I need the sliding piece of the waist stop in a palletizing robot. It rests on a flat deck inside a drum and is pushed along the wall, up to 38 mm either way, by a lug under the turret, with 24 kN at worst.

Measure from the waist axis and the deck. The drum wall is at radius 146.4, growing to 148 higher up, with a 5 mm fillet at the deck. The lug spans radius 115 to 143 and ±6.5 degrees; its foot is 43 up, and the turret's underside 69. Contact must come at 167 degrees of swing each way. The reducer's body reaches radius 95; its flange reaches 111 from 47 up, with screw heads out to 109.5 that hang down to 39.

Two buffers, 40 in diameter and 80 long with M8 x 20 studs, lie tangentially at radius 120, 20.5 up, their middles 32 degrees either side of the dog's centre. It runs in a dry, closed drum. We build 300 a year.

The dog has to guide itself along the wall, carry both buffers and offer the lug a finger. I cast it in ductile iron: the curved body comes nearly to shape, and only its underside and the buffer seats need machining.

The body is 40 high, 3 under the lug, with an outer radius of 145 to follow the drum. A 4 mm bevel at its foot clears the fillet. Inside radius 114 the top drops to 35, so the reducer's screw heads pass with 4 to spare.

The finger spans radius 115 to 143 and rises to 66. Two half-angles of 6.5 degrees make 13, and 180 − 13 = 167. The lug bears on it about 14.5 above its root: 24,000 × 14.5 over a section of 28 x 29 gives about 90 MPa, which ductile iron carries.

The end faces stand square to the buffers, with M8 threads 22 deep for the 20 mm studs.

CAD program (CadQuery, mm):

```python
"""Stop dog."""

import math
import cadquery as cq


def polar(r, angle, about=(0, 0)):
    return (about[0] + r * math.cos(math.radians(angle)), about[1] + r * math.sin(math.radians(angle)))


DRAFT = 1.2
PITCH = {3: 0.5, 4: 0.7, 5: 0.8, 6: 1, 8: 1.25, 10: 1.5, 12: 1.75}
DRILL_POINT = 140
THREAD = dict(j1_buffer=22)  # depths of the castings' threads
J1_LUG = dict(inside=115, outside=143, half_angle=6.5)
DOG = dict(inside=102, outside=145, body=40, finger=66, bevel=4, parting=5)
J1_BUFFER = dict(d=40, long=80, r=120, angle=32, stud=8)


def taper(distance):
    return abs(distance) * math.tan(math.radians(DRAFT))


def sector(inside, outside, half_angle):
    return [polar(radius, hand * half_angle) for radius, hand in ((inside, -1), (outside, -1), (outside, 1), (inside, 1))]


def point_depth(d):
    return d / 2 / math.tan(math.radians(DRILL_POINT / 2))


def tapped_hole(d, depth, origin):
    """A blind thread that runs along -Y from its origin, drilled three pitches deeper."""
    core, drilled = d - PITCH[d], depth + 3 * PITCH[d]
    return (
        cq.Workplane("XY", origin=origin)
        .polyline([
            (0, 1), (d / 2, 1), (d / 2, -depth), (core / 2, -depth),
            (core / 2, -drilled), (0, -drilled - point_depth(core)),
        ])
        .close()
        .revolve(360, (0, 0, 0), (0, 1, 0))
    )


# Drawn about the J1 axis, standing on the deck
top, parting, outside = DOG["body"], DOG["parting"], DOG["outside"]
step = top - 5
lug_clear = J1_LUG["inside"] - 1  # passes the reducer's screws
ring = (
    cq.Workplane("XZ")
    .polyline([
        (DOG["inside"] - 2, 0),
        (outside - taper(parting) - DOG["bevel"], 0),
        (outside - taper(parting - DOG["bevel"]), DOG["bevel"]),
        (outside, parting),
        (outside - taper(top - parting), top),
        (lug_clear - taper(1), top),
        (lug_clear - taper(6), step),
        (DOG["inside"] - 2, step),
    ])
    .close()
    .revolve(360, (0, 0, 0), (0, 1, 0))
)

# The two buffer seats, upright and machined, bound the body like a wedge
angle = J1_BUFFER["angle"]
apex = (J1_BUFFER["long"] / 2 / math.sin(math.radians(angle)), 0)
wedge = (
    cq.Workplane("XY", origin=(0, 0, -1))
    .polyline([apex, polar(100, -angle, apex), polar(100, angle, apex)])
    .close()
    .extrude(top + 2)
)

# The flat inner face has draft both ways from the parting
inner = polar(DOG["inside"], angle)[0] + polar(J1_BUFFER["long"] / 2 - 4, angle)[1]
block = (
    cq.Workplane("XZ")
    .polyline([
        (inner + taper(parting), 0),
        (outside + 5, 0),
        (outside + 5, top),
        (inner + taper(top - parting), top),
        (inner, parting),
    ])
    .close()
    .extrude(60, both=True)
)
body = ring.intersect(wedge).intersect(block)

corners = sector(J1_LUG["inside"], J1_LUG["outside"], J1_LUG["half_angle"])
finger = (
    cq.Workplane("XY", origin=(0, 0, top))
    .placeSketch(cq.Sketch().polygon([*corners, corners[0]]).vertices().fillet(3))
    .extrude(DOG["finger"] - top, taper=DRAFT)
    .faces(">Z")
    .edges()
    .fillet(1.5)
)

stud_hole = tapped_hole(
    J1_BUFFER["stud"],
    THREAD["j1_buffer"],
    (J1_BUFFER["r"], -J1_BUFFER["long"] / 2, J1_BUFFER["d"] / 2 + 0.5),
).rotate((0, 0, 0), (0, 0, 1), angle)

result = body.union(finger).cut(stud_hole).cut(stud_hole.mirror("XZ"))
```
